Insulation is needed between a coil and one flank of the steel tooth that it is wound on, in a 400 V servo motor.
- The tooth is 11.5 mm wide and its stack 55 mm long. Its flank runs from radius 35.5 mm, at the shoe, to radius 54 mm, where the yoke turns off square with a 0.5 mm corner.
- The slot is shared with the next tooth; the middle plane lies 15 degrees from the tooth's centre line.
- Wire and iron must be 3 mm or more apart over every edge, including both ends of the stack and the side toward the rotor.
- An end cap sits on each end of the stack: a saddle as wide as the tooth, between two wider walls that face each other at radius 35.5 and 54 mm.
- Enamelled wire, 1.06 mm thick, is wound tight against it, then potted.
- The winding may reach 130 °C.
- 96,000 a year, fitted before winding.

Every 0.1 mm of insulation is lost to copper, so I use aramid card, 0.25 mm thick, which stands the winding's heat. It is cut on a steel-rule die and creased cold into a channel; a moulded wall this thin and long would be hard to fill.

The middle panel covers the flank from radius 35.5 to 54 mm. One side panel runs 8.4 mm along the yoke, nearly to the joint with the next tooth. The other is a 3.4 mm flap that closes the slot toward the rotor and stops just short of the middle plane.

The liner is 61 mm long, so it stands 3 mm out of each end of the stack and gives the distance asked for round the edge. The end caps' saddles fit between the ends of two liners, and the liners' ends between the caps' walls. The creases follow the tooth's 0.5 mm corner, so the wire presses the card flat on the iron.

The part in build123d (millimetres):

```python
"""Slot liner. A creased channel that stands out of both ends of the stack; its flap closes the slot toward the rotor."""

from build123d import *

STACK = 55
YOKE_X = 54
TOOTH_W = 11.5
SHOE_X = 35.5
SLOT_R = 0.5
LINER_T, LINER_YOKE, LINER_FLAP, LINER_PROUD = 0.25, 8.4, 3.4, 3  # 3 mm or more from wire to iron, round every edge
COIL_FROM = SHOE_X + LINER_T
COIL_TO = YOKE_X - LINER_T
LINER_L = STACK + 2 * LINER_PROUD


def outline(corners, plane=Plane.XY, grow=0):
    """A sketch through corners (x, y) or (x, y, radius), grown all round."""
    with BuildSketch(plane) as sketch:
        Polygon(*[c[:2] for c in corners])
        for x, y, radius in (c for c in corners if len(c) == 3):
            fillet(sketch.vertices().sort_by_distance((x, y, 0))[0], radius)
        if grow:
            offset(amount=grow)
    return sketch.sketch


y, inner = TOOTH_W / 2, SLOT_R - LINER_T
with BuildPart() as liner:
    extrude(outline([(SHOE_X, y + LINER_FLAP), (SHOE_X, y, SLOT_R), (YOKE_X, y, SLOT_R), (YOKE_X, y + LINER_YOKE), (COIL_TO, y + LINER_YOKE),
                     (COIL_TO, y + LINER_T, inner), (COIL_FROM, y + LINER_T, inner), (COIL_FROM, y + LINER_FLAP)]), LINER_L / 2, both=True)

result = liner.part
```
